The rear of a ride-on mower rests on a pair of wheels that swivel together like a caster. This part joins the wheels' axle to the swivel spindle.

Datum: the point where the spindle's axis meets the top of this part.

- Spindle: upright, 25 mm steel bar, welded on at the datum. Its foot can be cut to any angle.
- Axle: 199 mm below and 81 mm behind the datum, 300 mm long between its end faces, with an M10 thread in each end.
- Wheels: two, side by side on the axle, centred 75 mm either side of the middle; each 330 mm in diameter and 126 mm wide.
- Load: 4 kN upwards on the axle in a shock, shared by its two ends.
- Wet grass, mud and stones.
- 1,000 a year.

Two wheels between the axle's ends call for a leg on each side and a crown over the top. One strip of 12 × 60 mm steel, bent to a U, does it without welded corners. The U leans back 22°, so its legs run straight from the spindle to the axle, 215 mm along the slope.

The legs stand 300 mm apart and clear the tyres by 12 mm at the sides; the crown clears them by 38 mm. The bends have an inside radius of 80 mm and leave 140 mm of flat crown for the spindle weld.

Each leg carries 2 kN, 144 mm out from the spindle's edge. That's 287 N m on 1,440 mm³, or 200 MPa, with some twist from the lean on top, so the strip is S355. An 11 mm hole in each leg takes the axle's M10 bolt.

CAD program (CadQuery, mm):

```python
"""Tail fork. The origin is the datum; the legs are drawn straight down, and the fitted fork leans back 22 degrees."""

import cadquery as cq

TAIL_LEG = 215
TAIL_GAP = 300
TAIL_T = 12

gap = TAIL_GAP
leg = TAIL_LEG
width = 60
t = TAIL_T
r = 80
hole = 11
height = leg + 22

outer = (
    cq.Workplane("XY", origin=(0, 0, -height))
    .box(width, gap + 2 * t, height, centered=(True, True, False))
    .edges("|X and >Z")
    .fillet(r + t)
)
inner = (
    cq.Workplane("XY", origin=(0, 0, -height))
    .box(width, gap, height - t, centered=(True, True, False))
    .edges("|X and >Z")
    .fillet(r)
)
holes = (
    cq.Workplane("XZ")
    .center(0, -leg)
    .circle(hole / 2)
    .extrude(gap, both=True)
)

result = outer.cut(inner).cut(holes)
```
